Please design one half ring of a hinged clamp for KF40 vacuum flanges. Take the groove's axis as origin, x along the split, y into the half.

- Flanges: 55 mm diameter, 9.9 mm over both rims when seated and 11 mm on a fresh seal, backs at 15 degrees, tube 44.5 mm.
- Hinge pin, 3.4 mm, at (38, 7.6). It carries a link 2 mm thick and 8.6 mm wide with a round end.
- Bolt pin, 3.9 mm, at (-44.2, 5.3). It carries a bolt eye 9 mm across and 5.2 mm thick.
- The opposite lug meets this one at y = 0.9.

Both pins are riveted, with 90 degree heads 4.2 and 4.7 mm across at both ends. The same blank also makes the opposite half, where a 5 mm bolt swings in from the lug's end.

The bolt pulls with 1.7 kN and the link with 2.0 kN. Stay within 26 mm along the pipe. It is wiped with isopropanol and may carry no coating. We need 20,000 a year, and as many opposite halves.

The half needs a shaped groove, must not rust and goes uncoated, so it is investment cast in 17-4 PH stainless, aged to a yield point of at least 650 MPa, then polished and passivated. With 40,000 blanks a year, casting the groove saves milling its bevels.

The groove is 9.8 mm wide at 55 mm diameter, just under the seated stack, so the rims wedge on the 15 degree flanks. They bear in full on a 66 degree pad at the crown. Beside it the lips are bevelled up to 29 degrees to pass over rims on a fresh seal.

The body is 16.5 mm thick and symmetrical, so the blank can be turned over for the other side. A 5.6 mm slot, open at the lug's end, takes the eye here and the swinging bolt there. The lips are the weak spot, and they decide the steel. In cast 304, with a yield point of 205 MPa, their edges are estimated to yield from 0.9 kN, about half the bolt's pull of 1.7 kN. The 650 MPa of the aged 17-4 PH lifts the estimate to 2.9 kN, 1.7 times the pull. Unlike 304, this steel is magnetic.

The 2.3 mm link slot, too narrow to cast, is sawn. Pin holes of 3.5 and 4.0 mm are countersunk on both faces.

The model, in build123d:

```python
"""Pivot half, about the bore's centre; the groove's axis, the brief's origin, is at y = GROOVE_Y.

Cast 17-4 PH stainless, aged to a yield point of at least 650 MPa for the lips.
"""

from math import radians, tan
from build123d import *

FLANGE_D = 55
GROOVE_W = 9.8  # at the flanges' outside diameter, 0.1 under two rims of 3 and a web of 3.9
FLANK = 15  # degrees
ROOT_D, ROOT_R = 59, 1.5
BORE_D = 48.4
GROOVE_Y = 0.9  # the groove's centre; it leaves 4.6 between the lugs on seated flanges
PAD_ARC = 57  # degrees from either end of a half to the pad at its crown, which draws the flanges together
LEAD_ARC, LEAD_BEVEL = 20, 29
BEVELS = [(LEAD_ARC, LEAD_BEVEL), (42, 23), (45, 18), (PAD_ARC, FLANK)]  # degrees from the end, and slope
LEAD_L, LEAD_FLARE = 11, 0.6  # straight, flared ends
RING_D = 67
THICK = 16.5
EDGE_R, SLOT_EDGE_R = 1, 0.3
SPLIT = 1.8  # to the lug's inner face
LUG_END, LUG_W, LUG_CORNER = 50.5, 8.8, 1.8
LIP_CUT_X = 30.8
LUG_LIP_CUT, EAR_LIP_CUT = 30, 27  # degrees; the lips are cut back to swing over the rims
HINGE_X = 38
PIN_PITCH = 13.4
EAR_R = 4.6
EAR_SLOPE = 12  # degrees
LUG_BLEND, EAR_BLEND, LIP_BLEND = 2, 2.5, 2
BOLT_X = -44.2
BOLT_SLOT_X, BOLT_SLOT_W = -37.5, 5.6
LINK_SLOT_X, LINK_SLOT_W = 33, 2.3
HINGE_AT = (HINGE_X, SPLIT + PIN_PITCH / 2)
BOLT_AT = (BOLT_X, SPLIT + LUG_W / 2)
HINGE_HOLE_D, BOLT_HOLE_D = 3.5, 4
SINK_OVER = 0.9
HINGE_HOLE, BOLT_HOLE = (HINGE_AT, HINGE_HOLE_D), (BOLT_AT, BOLT_HOLE_D)


def groove_section(angle, bevel=FLANK, flare=0):
    """The V section of the groove, at an angle from the hinge; inside the flanges' diameter it opens by bevel."""
    flank = [(d / 2, GROOVE_W / 2 + flare + (FLANGE_D - d) / 2 * tan(radians(slope)))
             for d, slope in ((BORE_D - 2, bevel), (FLANGE_D, FLANK), (ROOT_D, FLANK))]
    with BuildSketch(Plane.XZ.rotated((0, 0, angle))) as section:
        Polygon(*[(r, -z) for r, z in flank], *flank[::-1], align=None)
        fillet(section.vertices().group_by(Axis.X)[-1], ROOT_R)
    return section.sketch.face()


def groove():
    """The room for both flange rims: a lead-in and stepped bevels at each end, and the pad between them."""
    mouth = Pos(Vector(0, -LEAD_L).rotate(Axis.Z, LEAD_ARC)) * groove_section(LEAD_ARC, LEAD_BEVEL, LEAD_FLARE)
    with BuildPart() as room:
        loft([mouth, groove_section(LEAD_ARC, LEAD_BEVEL)], ruled=True)
        for start, end in zip(BEVELS, BEVELS[1:]):
            middle = [(a + b) / 2 for a, b in zip(start, end)]
            loft([groove_section(*row) for row in (start, middle, end)])
        mirror(about=Plane.YZ)
        revolve(groove_section(PAD_ARC), Axis.Z, 180 - 2 * PAD_ARC)
    return room.part


def corners_on(outline, d):
    """The corners of a sketch that lie on a circle about the origin, from left to right."""
    return outline.vertices().filter_by(lambda v: abs(Vector(v).length - d / 2) < 0.01).sort_by(Axis.X)


def half_casting():
    """The one casting that both halves are made from: forked lug at -x, hinge ear at +x."""
    ear_back = Vector(-1, 0).rotate(Axis.Z, -EAR_SLOPE)
    ear_top = Vector(HINGE_AT) + ear_back.rotate(Axis.Z, -90) * EAR_R
    ear_low = HINGE_AT[1] - EAR_R
    with BuildPart() as half:
        with BuildSketch() as outline:
            Circle(RING_D / 2)
            with Locations((-LUG_END, SPLIT)):
                Rectangle(LUG_END, LUG_W, align=Align.MIN)
            with BuildLine():
                ear = Polyline(ear_top, ear_top + ear_back * HINGE_X, (0, ear_low), (HINGE_X, ear_low))
                TangentArc(ear @ 1, ear @ 0, tangent=(1, 0))
            make_face()
            Circle(BORE_D / 2, mode=Mode.SUBTRACT)
            # The split, with the lips cut back
            Polygon((-LUG_END, SPLIT), (-LUG_END, -RING_D), (HINGE_X, -RING_D), (HINGE_X, ear_low), (LIP_CUT_X, ear_low),
                    (0, ear_low + LIP_CUT_X * tan(radians(EAR_LIP_CUT))), (0, SPLIT + LIP_CUT_X * tan(radians(LUG_LIP_CUT))),
                    (-LIP_CUT_X, SPLIT), align=None, mode=Mode.SUBTRACT)
            fillet(corners_on(outline, RING_D)[0], LUG_BLEND)
            fillet(corners_on(outline, RING_D)[-1], EAR_BLEND)
            fillet(corners_on(outline, BORE_D), LIP_BLEND)
            fillet(outline.vertices().filter_by(lambda v: abs(abs(v.X) - LIP_CUT_X) < 0.001), LIP_BLEND)
            fillet(outline.vertices().group_by(Axis.X)[0], LUG_CORNER)
        extrude(amount=THICK / 2, both=True)
        fillet(half.edges().filter_by(Plane.XY), EDGE_R)
        with Locations((0, GROOVE_Y)):
            add(groove(), mode=Mode.SUBTRACT)
        # Open slot for the bolt
        with BuildSketch(Plane.XZ):
            with Locations((-LUG_END, 0)):
                SlotOverall(2 * (LUG_END + BOLT_SLOT_X), BOLT_SLOT_W)
        extrude(amount=-RING_D / 2, mode=Mode.SUBTRACT)
        fillet(half.edges(Select.NEW), SLOT_EDGE_R)
    return half.part


def machined_half(*holes):
    """The casting with its link slot and its rivet holes, countersunk from both faces."""
    with BuildPart() as half:
        add(half_casting())
        with Locations((LINK_SLOT_X, 0)):
            Box(RING_D, RING_D, LINK_SLOT_W, align=(Align.MIN, Align.CENTER, Align.CENTER), mode=Mode.SUBTRACT)
        for at, d in holes:
            with Locations(at), Locations(Plane.XY.offset(THICK / 2), Plane.YX.offset(THICK / 2)):
                CounterSinkHole(d / 2, (d + SINK_OVER) / 2, THICK / 2, counter_sink_angle=90)
    return half.part


result = machined_half(HINGE_HOLE, BOLT_HOLE)
```
